The wearer of a walking exoskeleton stands on this plate in ordinary shoes. The ankle joint rises from its outer edge.

Positions are (inboard, forward) in mm from the middle ankle screw.

- Ankle upright, on top: M6 screws from below at (0,-42), (0,0), (0,42). Its foot covers 15 outboard to 14 inboard and 50 each way along. Its two springs, in 18 mm bores at (0,-26) and (0,26), stand on the plate and press on it with up to 500 N each, so the plate is solid there.
- Heel cup, on top: M4 screws from above at (45,15), (105,15), (75,-55).
- Two shoe straps, 15 and 40 wide, centred 98 and 130 forward. Each end is held below by an M4 screw at 35 or 105 inboard and comes up through the plate at 21 or 119.
- A rubber tread is glued below.
- Load: 1000 N at the ball of the foot.
- Shoe about 280 long. Stay within 145 inboard, clear of the other foot.
- Low mass, because the hip swings it. Four a year, for left and right feet.

The ankle stands at the edge while the foot presses about 70 mm inboard, so the plate is bent and twisted together. I use 8 mm 6061-T6. Under the 1000 N I estimate 150 MPa, which still has to be load tested.

The plate is flat, so it is laser cut. The seven M4 holes are too small to laser cut well in 8 mm plate, so they are drilled 3.3 mm and then tapped. All holes go straight through without countersinks. Turned over, the same plate fits the other foot, and the M4 threads take screws from either face.

The outline is 292 by 148 mm, with a straight outer edge beside the ankle. Sixteen 24 mm holes remove about 155 g (16 × 3.6 cm³ × 2.7), which matters at the end of the leg. They stay clear of the ankle screws.

One slot on each side, 8 mm wide, serves both straps, so the plate needs no separate loops for the webbing.

The part in build123d (millimetres):

```python
"""Foot plate, drawn for the left foot. Turned over, it serves the other foot.

X runs outboard, Y to the rear and Z up from the middle of the thickness. The middle ankle screw is at (213, 0).
"""

from build123d import *

PLATE_T = 8
SOLE = [(80, 88, 52), (80, -204, 58), (208, -204, 60), (218, -120, 80), (215, -76, 40),
        (228, -53, 6), (228, 53, 6), (197, 56, 4), (197, 88, 26)]  # corners with their radii
SOLE_HOLE_D = 24
STRAP_SLOT_W = 8
SOLE_ROWS = {-166: (111, 143, 175), -134: (127, 159), -102: (127, 159), -70: (103, 135), -38: (103, 135), -6: (135,), 22: (103, 151), 54: (111, 167)}  # y: x
UPRIGHT_SCREWS = [(213, y) for y in (-42, 0, 42)]
HEEL_SCREWS = [(108, -15), (168, -15), (138, 55)]
FOOT_X = 143
WEB_T = 2
TOE_STRAP_R = 48
TOE_STRAPS = {"instep": (-98, 15, 82), "toe": (-130, 40, 66)}  # y, width, height of the crown
TOE_SCREW_X = TOE_STRAP_R - 13
CLEAR = {3: 3.4, 4: 4.5, 5: 5.5, 6: 6.6, 8: 9}
ABOVE = (Align.CENTER, Align.CENTER, Align.MIN)


def rod(d, z0, z1, points=((0, 0),), plane=Plane.XY, mode=Mode.ADD):
    with Locations(plane.offset(min(z0, z1))), Locations(*points):
        Cylinder(d / 2, abs(z1 - z0), align=ABOVE, mode=mode)


def drill(d, z0, z1, points=((0, 0),), plane=Plane.XY):
    rod(d, z0, z1, points, plane, Mode.SUBTRACT)


def outline(corners):
    """A face through (x, y, radius) corners."""
    with BuildSketch(mode=Mode.PRIVATE) as shape:
        add(Face(Wire.make_polygon([c[:2] for c in corners])))
        for x, y, r in corners:
            if r:
                fillet(shape.vertices().sort_by_distance((x, y, 0))[0], r)
    return shape.sketch


TOE_SCREWS = [(FOOT_X + way * TOE_SCREW_X, y) for y, _, _ in TOE_STRAPS.values() for way in (-1, 1)]
STRAPS_FRONT, STRAPS_BACK = min(y - w / 2 for y, w, _ in TOE_STRAPS.values()), max(y + w / 2 for y, w, _ in TOE_STRAPS.values())

with BuildPart() as plate:
    with BuildSketch():
        add(outline(SOLE))
        with Locations(*[(FOOT_X + way * (TOE_STRAP_R + WEB_T / 2), (STRAPS_FRONT + STRAPS_BACK) / 2) for way in (-1, 1)]):
            SlotOverall(STRAPS_BACK - STRAPS_FRONT + 7, STRAP_SLOT_W, rotation=90, mode=Mode.SUBTRACT)
    extrude(amount=PLATE_T / 2, both=True)
    drill(SOLE_HOLE_D, -PLATE_T, PLATE_T, [(x, y) for y, row in SOLE_ROWS.items() for x in row])
    drill(CLEAR[6], -PLATE_T, PLATE_T, UPRIGHT_SCREWS)
    drill(4, -PLATE_T, PLATE_T, HEEL_SCREWS + TOE_SCREWS)

result = plate.part
```
